Each knee of a small walking robot toy has a round hole at both ends of its upper pivot. One leads to a screw head; the other matches it. We need a cover that children's fingers won't knock out in normal play, but that a repairer can pry off and put back.

All sizes are from the knee's end face, inward:
- a recess 6.8 mm across and 1.2 mm deep;
- below it, a bore 4.35 mm across and 2 mm deep.

The screw head lies deeper than that. The cover carries no load beyond handling, and the knee turns with it. It is used indoors. Two knees with two ends each make four a robot, or 80,000 a year.

Rubber can hold by its own squeeze, so the cap needs no glue, thread or clip and comes out undamaged. It is moulded in one piece, parting under its head.

The stem is 4.65 mm across for the 4.35 mm bore, a squeeze of 0.3 mm. It is hollow, with walls about 1.2 mm thick, so it gives way as it is pushed in. Its end is chamfered to find the hole. At 1.8 mm long it stops 0.2 mm short of the bore's end, so the head can seat fully.

The head is 6.6 mm across, 0.1 mm clear of the recess all round. Its rim is 0.9 mm thick and lies below the knee's face, where a finger cannot catch it. The raised middle stands 0.3 mm proud.

CAD program (build123d, mm):

```python
"""Knee cap. Z points out of the knee; z = 0 is the underside of the head, on the recess floor 1.2 mm below the knee's end face."""

from build123d import *

RUN = 0.2
PLUG_SEAT, PLUG_SQUEEZE = 4.35, 0.3  # rubber caps in the mouths of screw wells
KNEE_CAP_D = 6.8


def outline(*corners):
    """A face in XY through corners (x, y) or (x, y, radius)."""
    face = Face(Wire.make_polygon([c[:2] for c in corners]))
    for x, y, r in (c for c in corners if len(c) > 2):
        face = face.fillet_2d(r, [face.vertices().sort_by_distance((x, y, 0))[0]])
    return face if face.normal_at().Z > 0 else -face


def turned(*profile):
    """A profile of (r, z) or (r, z, radius), revolved about Z."""
    return Solid.revolve(Plane.XZ * outline(*profile), 360, Axis.Z)


KNEE_CAP_T = 1.2


def plug_stem(length):
    """The hollow stem of a rubber cap."""
    r = (PLUG_SEAT + PLUG_SQUEEZE) / 2
    return [(0, 0), (1.05, 0), (1.1, -length), (r - 0.35, -length), (r, 0.4 - length), (r, 0)]


r = (KNEE_CAP_D - RUN) / 2
with BuildPart() as piece:
    add(turned(*plug_stem(1.8), (r, 0), (r, 0.9), (r - 0.8, 0.9), (r - 0.9, KNEE_CAP_T + 0.3, 0.3), (0, KNEE_CAP_T + 0.3)))

result = piece.part
```
